- Job: in a prosthetic hand's wrist plug, hold twenty locking balls outward, and let them sink 0.5 mm when turned 9° about the plug's axis.
- Datum: plug axis and end face (z = 0).
- Balls: 3 mm, centres at radius 16.2, z 5.3, every 18° from 16°.
- Inside: a fixed sleeve, 26.85 mm across. A slot through its wall lets a 3 mm wide piece swing from 7° to -2°.
- Inside that, the turning wrist body has end faces between radii 11.5 and 12.44, z 4.4 to 7.5. One of them must push this part to release.
- Two springs, 2 mm across and 8.2 long, lie at radius 14.5, centred at 87.6° and 267.6°, in pockets reaching z 9.6 and radii 13.45 to 16.1. They return the part.
- Room: 29.6 mm bore, z 4.2 to 7.4.
- Loads: 35 N inward from one ball; 2.6 N·m against the end of the slot.
- 200 a year.

A 3 mm ball under 35 N touches a patch of only 0.068 mm radius, so the peak pressure is 1.5 × 35 / (π × 0.068²), about 3,600 MPa. A soft ring would dent, hence 420 stainless, hardened.

The outside is 29.3 mm, which leaves 0.05 mm behind each locked ball. Half a pitch away, twenty flutes 0.49 mm deep take the balls on release. The wall left under a flute is 0.66 mm, and the sleeve backs it from inside.

One tooth, 3 mm wide, reaches through the sleeve's slot to radius 11.65. It meets the body's end faces over 0.79 × 2.8 mm. At 2.6 N·m that is 216 N, or 98 MPa. Small reliefs clear the corners at its root. Two horns, 1.6 mm thick, stand up into the pockets and take the springs.

So thin a ring would go out of round in a chuck. It is turned and milled on the end of a stub of bar, then parted off and hardened.

The part in CadQuery (millimetres):

```python
"""Lock ring. Drawn locked: a land stands behind each ball. Half a pitch on, the balls sink into its flutes."""

import math
import cadquery as cq

PLAY = 0.05
BALLS = 20
BALL_RING = 16.2
BALL_POCKET = 3.175
BALL_CLOCK = 16
BALL_GIVE, LOCK_BORE, LOCK_D, LOCK_Z, CLICK = 0.5, 27, 29.3, (4.2, 7.2), 360 / BALLS
LOCK_THROW = CLICK / 2
LATCH_L = 8.2
LATCH_ANGLES = (87.6, 267.6)
HORN_T = 1.6
HORN_R = 15.7
HORN_Z = (7.5, 9.3)
TOOTH_W = 3
TOOTH_R = 11.65
TOOTH_CLOCK = BALL_CLOCK - LOCK_THROW
RELIEF_D = 1.191


def polar(radius, degrees):
    return radius * math.cos(math.radians(degrees)), radius * math.sin(math.radians(degrees))


def on_flank(angle, side, radius, off=0.0):
    """The point at that radius on one flank of the tooth, or so far off it."""
    return polar(radius, angle + side * math.degrees(math.asin((TOOTH_W / 2 + off) / radius)))


def tube(outer, inner, z0, z1):
    """A ring between two radii, from z0 to z1."""
    return cq.Workplane("XY", origin=(0, 0, z0)).circle(outer).circle(inner).extrude(z1 - z0)


def strip(angle, y0, y1):
    """A radial bar between y0 and y1, turned to that angle, as tall as the whole part."""
    return (
        cq.Workplane("XY")
        .box(20, y1 - y0, HORN_Z[1] + 1, centered=False)
        .translate((0, y0, 0))
        .rotate((0, 0, 0), (0, 0, 1), angle)
    )


ring = tube(LOCK_D / 2, LOCK_BORE / 2, *LOCK_Z)

tooth = tube(LOCK_BORE / 2 + 0.2, TOOTH_R, *LOCK_Z).intersect(strip(TOOTH_CLOCK, -TOOTH_W / 2, TOOTH_W / 2))
ring = ring.union(tooth)

for angle in LATCH_ANGLES:
    horn = strip(angle, LATCH_L / 2, LATCH_L / 2 + HORN_T)
    ring = ring.union(tube(LOCK_D / 2, LOCK_BORE / 2, LOCK_Z[1], HORN_Z[0]).intersect(horn))
    ring = ring.union(tube(HORN_R, LOCK_BORE / 2, *HORN_Z).intersect(horn))

reliefs = (
    cq.Workplane("XY", origin=(0, 0, LOCK_Z[0]))
    .pushPoints([on_flank(TOOTH_CLOCK, side, LOCK_BORE / 2, RELIEF_D / 2) for side in (1, -1)])
    .circle(RELIEF_D / 2)
    .extrude(LOCK_Z[1] - LOCK_Z[0])
)
flutes = (
    cq.Workplane("XY", origin=(0, 0, LOCK_Z[0]))
    .polarArray(BALL_RING - BALL_GIVE + PLAY, BALL_CLOCK + LOCK_THROW, 360, BALLS)
    .circle(BALL_POCKET / 2)
    .extrude(HORN_Z[1] - LOCK_Z[0])
)

result = ring.cut(reliefs).cut(flutes)
```
